We need the cabinet's rear wall, including both rounded corners. x is measured from the robot's middle, y rearward, z from the floor.

Its outside continues the side walls at x ±204, which end at y 170, and turns with radius 69 to a flat back at y 239. Below, the sill ends at z 270; above, the top cover begins at z 931. Six folded metal lips offer M4 threads at x ±100, z 289, 563 and 917, their faces at y 228. A loudspeaker 100 mm wide stands just inside, between z 907 and 928, and must be heard. The wall comes off whenever a technician needs the inside. It carries its own weight and light knocks, in rooms from 10 to 35 °C. 3,000 a year.

The lips lie 11 mm inside the flat back, so the wall needs something to bridge that depth. Six moulded cups do it: 11 mm wide inside, with a 2.5 mm floor that rests on the lip. The screw heads disappear in them, and a driver reaches them straight from behind.

A moulding this tall shrinks and grows on a metal frame. The two middle cups therefore have round 5 mm holes and fix the height; the other four have upright slots 7 mm long. The furthest is 354 mm away. A change of 0.3% there is 1.1 mm, and the slot allows 1.5 mm each way.

The wall is 3 mm white ABS, injection moulded, and wraps round both corners so that the seams lie on the flanks, 1 mm wide. Thirteen upright slots, 3.5 mm wide, let the loudspeaker's sound out.

The part in CadQuery (millimetres):

```python
"""Rear skin. With six screw cups and the loudspeaker's slots. Drawn at the robot's front, at negative y; half a turn about z puts it at the rear."""

import math
import cadquery as cq

CORNER_X, CORNER_Y = 135, 170
BASE_R = 75
CABINET_R = 69
BASE_X, BASE_Y = CORNER_X + BASE_R, CORNER_Y + BASE_R
CABINET_Y = CORNER_Y + CABINET_R
HEIGHT = 1000
WALL = 3
DRAFT = 0.6
SLOPE = math.tan(math.radians(DRAFT))
SEAM = 1
SILL_Z1 = 270
FRONT_SEAM_Z = 930
CLEAR = {3: 3.4, 4: 4.5, 5: 5.5, 6: 6.6, 8: 9}
SHEET_T = 2
HEAD_Z = 905
HEAD_TOP = HEAD_Z + SHEET_T
SHELF_ZS = (301, 575)
LIP_HOLE = 12
LIP_SCREW_X = 100
REAR_LIP_Y = 228
SCREW_SLOT = 7  # lets long mouldings shrink and grow on the frame
CUP_D, CUP_FLOOR = 11, 2.5


def frontal(y):
    """Sketch in x and z; extrudes toward -y."""
    return cq.Workplane("XZ", origin=(0, y, 0))


def pair(u, v):
    return [(-u, v), (u, v)]


def plan(radius):
    """The robot's plan with that corner radius."""
    return cq.Workplane("XY").rect(2 * CORNER_X, 2 * CORNER_Y).offset2D(radius)


LIP_ZS = (SHELF_ZS[0] - LIP_HOLE, SHELF_ZS[1] - LIP_HOLE, HEAD_Z + LIP_HOLE)
LIP_SCREWS = [p for z in LIP_ZS for p in pair(LIP_SCREW_X, z)]
WRAP_END_Y = -CORNER_Y - SEAM


def wrap(radius, thickness=WALL):
    """A wall across the front and round both corners, of full height."""
    behind = (
        cq.Workplane("XY", origin=(0, WRAP_END_Y, 0))
        .box(2 * BASE_X, BASE_Y - WRAP_END_Y, HEIGHT, centered=(True, False, False))
    )
    return (
        plan(radius).extrude(HEIGHT)
        .cut(plan(radius - thickness).extrude(HEIGHT))
        .cut(behind)
    )


def wrap_side_view(radius, bottom, top):
    """What is kept of a wrap; both edges have draft."""
    front, rise = -CORNER_Y - radius - 1, radius * SLOPE
    return [(-CORNER_Y, top - rise), (-CORNER_Y, bottom + rise), (front, bottom), (front, top)]


depth = CABINET_Y - REAR_LIP_Y
side = (
    cq.Workplane("YZ")
    .polyline(wrap_side_view(CABINET_R, SILL_Z1 + SEAM, FRONT_SEAM_Z))
    .close()
    .extrude(BASE_X, both=True)
)
skin = wrap(CABINET_R).intersect(side)

# Screw cups
skin = skin.union(
    frontal(-REAR_LIP_Y).pushPoints(LIP_SCREWS).circle((CUP_D + 4) / 2).extrude(depth - 2, taper=-2)
)
skin = skin.cut(
    frontal(-REAR_LIP_Y - CUP_FLOOR).pushPoints(LIP_SCREWS).circle(CUP_D / 2).extrude(depth, taper=-2)
)
skin = skin.cut(
    frontal(-REAR_LIP_Y).pushPoints(LIP_SCREWS[2:4]).circle((CLEAR[4] + 0.5) / 2).extrude(depth)
)
skin = skin.cut(
    frontal(-REAR_LIP_Y)
    .pushPoints(LIP_SCREWS[:2] + LIP_SCREWS[4:])
    .slot2D(SCREW_SLOT, CLEAR[4] + 0.5, 90)
    .extrude(depth)
)

# Loudspeaker's slots
skin = skin.cut(
    frontal(-CABINET_Y + WALL)
    .pushPoints([(8 * k, HEAD_TOP + 7) for k in range(-6, 7)])
    .slot2D(18, 3.5, 90)
    .extrude(WALL, taper=3)
)

result = skin
```
